People walking beside a rail cart need an emergency stop and a warning lamp with sounder on its side, where passing doorposts must not catch them. The cart's skirt is 6 mm thick with a window 220 long and 110 high, and the deck's edge stands 5 mm outside the skirt. Behind the window this part holds both devices. Each has a 22 mm threaded stem and needs 40 mm behind its panel. The stop's head is 40 across and 33 high, and it belongs on the side toward the cart's corner; the lamp's is 76 across and 40 high. The floor is hosed and oily. Twenty are made a year.

The lamp sets the depth. A channel 35 deep with a 4 mm wall puts the mounting face 31 mm behind the skirt, or 31 + 6 + 5 = 42 mm inside the deck's edge. The 40 mm lamp stays 2 mm within that edge, and the stop's head sits 4 mm behind the skirt's face, still easy to strike.

Channel of 130 by 35 by 4 isn't a stock section, so 4 mm S235 sheet is cut 240 mm long, with both holes, and folded twice. With a 4 mm inside radius the folds stay 19 mm clear of the lamp's head; the program draws their corners square. The channel is 130 high, so its flanges land behind the skirt around the 110 mm window and can be welded there. The ends stay open, and water runs out.

Two 22.5 mm holes sit 50 mm to one side of the middle for the stop and 55 to the other for the lamp. That leaves 47 mm between the heads, room for a hand.

The part in CadQuery (millimetres):

```python
"""Control niche. It keeps the near stop button and alarm within the deck's width, their heads level with the skirt.

Drawn lying on its back: Z points out of the cart, from the back's rear face at 0 past the mounting face at 4 to the skirt at 35; Y is up, and +X points toward the cart's corner.
"""

import cadquery as cq

PANEL_HOLE = 22.5  # IEC 60947-5-1 control devices
NICHE_H = 130
NICHE_DEPTH = 35
NICHE_T = 4
NICHE_L = 240
CORNER_STOP_Y = 1850  # an emergency stop at each corner, within reach from beside the track
CROSSING_Y = 1800
SKIRT_CONTROLS = {"Emergency stop": (CORNER_STOP_Y - CROSSING_Y, 0), "Alarm": (-55, 0)}


def channel(back, flange, wall, length):
    inside = (
        cq.Workplane("XY", origin=(0, 0, wall))
        .box(length, back - 2 * wall, flange, centered=(True, True, False))
    )
    return cq.Workplane("XY").box(length, back, flange, centered=(True, True, False)).cut(inside)


niche = (
    channel(NICHE_H, NICHE_DEPTH, NICHE_T, NICHE_L)
    .copyWorkplane(cq.Workplane("XY", origin=(0, 0, NICHE_T)))
    .pushPoints(list(SKIRT_CONTROLS.values()))
    .hole(PANEL_HOLE)
)

result = niche
```
